The right knee of our robot is moved through a link, and this crank drives it. Take the drive's axis as datum, and depth from its output face.

The output has a 24 mm pilot, 2 mm high, six M6 threads on a 58 mm circle and, midway between two of them, a 5 mm dowel at 29 mm radius. The link is 12 mm thick, centred at depth 18, and turns on a ground pin of 11.975 mm at 46 mm from the axis. Its eye is 25 mm across and its shank 16 mm wide. It leaves on one side only, at 22.5 to 157.5° to the crank's arm, anticlockwise from it as you look at the output face. The thigh's far wall begins at depth 37. It has a 12 mm plain bush on the drive's axis, for a ground journal of 11.975 mm that your piece must hold.

The peak torque is 300 N m. The link force is 6.5 kN in mid travel and 17 kN at both ends. Dusty, dry surroundings; 100 a year.

At 17 kN a pin held at one end would tilt, so the crank is a fork with an ear on each side of the link. It is milled from a block of 7075-T6.

It fills 36 mm of depth. Two ears of 11.8 mm leave a 12.4 mm slot, 0.2 mm free on each side of the link. Each ear takes half the force, 8,500 / (12 × 11.8) = 60 MPa in the pin hole. A bridge joins the ears on the side where the link never goes.

Two bores of 11.95 mm grip pin and journal with a light press fit. The journal carries the far ear in the wall's bush, so the drive's bearing doesn't take the whole side load.

The near ear is also the flange, with M6 heads sunk to leave 5.6 mm under them. The far ear is hollowed beside the arm, so that a key reaches the screws behind it.

The model, in FreeCAD:

```python
"""Knee crank right."""

import math

import FreeCAD as App
import Part
from FreeCAD import Vector

KNEE_CRANK = 46

# The planetary joint drive. Its front face is z = 0 and its body lies below.
PLATE = 10  # thickness of the link that it is bolted to
OUT_PILOT = 24
OUT_CIRCLE = 58
OUT_SCREW = 6
DOWEL = 5
FACE_Z = PLATE + 1

PILOT_H = 2
LEAD_IN = 0.5
PRESS = 0.02
SHIN_Y = 18
LINK_T = 12
LINK_PIN = 12
KNEE_PIN_SEAT = LINK_PIN - 0.05
CLEARANCE = {2: 2.4, 2.5: 2.9, 3: 3.4, 4: 4.5, 5: 5.5, 6: 6.6, 8: 9}
COUNTERBORE = {3: 6.5, 4: 8, 5: 9.5, 6: 11, 8: 14}
GRIP = {"knee": 5.6}


def polar(radius, degrees):
    return Vector(radius * math.cos(math.radians(degrees)), radius * math.sin(math.radians(degrees)), 0)


def bolt_circle(diameter, count=6, start=30):
    return [polar(diameter / 2, start + 360 * k / count) for k in range(count)]


def belt(circles):
    """The outline drawn anticlockwise round circles (u, v, radius); a negative radius is a hollow, none a corner."""
    tangents = []
    for (u0, v0, r0), (u1, v1, r1) in zip(circles, circles[1:] + circles[:1]):
        normal = math.degrees(math.atan2(v1 - v0, u1 - u0) - math.acos((r0 - r1) / math.hypot(u1 - u0, v1 - v0)))
        tangents.append((Vector(u0, v0, 0) + polar(r0, normal), Vector(u1, v1, 0) + polar(r1, normal), normal))
    edges = []
    for k, (u, v, r) in enumerate(circles):
        (_, arrive, first), (leave, end, last) = tangents[k - 1], tangents[k]
        sweep = (last - first) % 360 if r > 0 else -((first - last) % 360)
        if (arrive - leave).Length > 1e-6:
            edges.append(Part.Arc(arrive, Vector(u, v, 0) + polar(r, first + sweep / 2), leave).toShape())
        edges.append(Part.LineSegment(leave, end).toShape())
    return Part.Face(Part.Wire(edges))


def pad(face, start, end):
    return face.translated(Vector(0, 0, start)).extrude(Vector(0, 0, end - start))


def holes(shape, diameter, spots, start, end):
    for spot in spots:
        shape = shape.cut(Part.makeCylinder(diameter / 2, end - start, Vector(spot.x, spot.y, start)))
    return shape


def output_seat(shape, thickness, grip, pilot_depth):
    """In a link: pilot bore, screw holes and dowel hole for a drive's output flange."""
    screws = bolt_circle(OUT_CIRCLE)
    shape = holes(shape, OUT_PILOT, [Vector(0, 0, 0)], FACE_Z, FACE_Z + pilot_depth)
    shape = shape.cut(Part.makeCone(OUT_PILOT / 2 + LEAD_IN, OUT_PILOT / 2, LEAD_IN, Vector(0, 0, FACE_Z)))
    shape = holes(shape, CLEARANCE[OUT_SCREW], screws, FACE_Z, FACE_Z + grip)
    shape = holes(shape, COUNTERBORE[OUT_SCREW], screws, FACE_Z + grip, FACE_Z + thickness)
    return holes(shape, DOWEL + PRESS, [Vector(-OUT_CIRCLE / 2, 0, 0)], FACE_Z, FACE_Z + thickness)


def make_knee_crank_left():
    """In its drive's frame, with the arm along x; the output face, depth 0, is z = 11. The fork is bridged on the side away from the link; a journal carries its far ear in the thigh's far wall."""
    near, width = FACE_Z, 2 * SHIN_Y
    cheek = (width - LINK_T - 0.4) / 2
    screw = bolt_circle(OUT_CIRCLE)[0]
    x, y = screw.x, screw.y
    part = pad(belt([(0, 0, 36), (KNEE_CRANK, 0, 11), (KNEE_CRANK + 1, 18, 5)]), near, near + cheek)
    fork = pad(belt([(0, 0, 13), (x, -y, -6), (KNEE_CRANK, 0, 11), (KNEE_CRANK + 1, 18, 5), (KNEE_CRANK - 9, 18, 5), (x, y, -6)]), near + cheek, near + width)
    part = part.fuse(fork).removeSplitter()
    part = part.cut(Part.makeBox(90, 34, width - 2 * cheek, Vector(-20, -20, near + cheek)))
    part = holes(part, KNEE_PIN_SEAT, [Vector(0, 0, 0), Vector(KNEE_CRANK, 0, 0)], near - 1, near + width + 1)
    part = output_seat(part, cheek, GRIP["knee"], PILOT_H + 1)
    return part.removeSplitter()


left = make_knee_crank_left()

result = left.mirror(Vector(0, 0, 0), Vector(0, 1, 0))
Part.show(result)
```
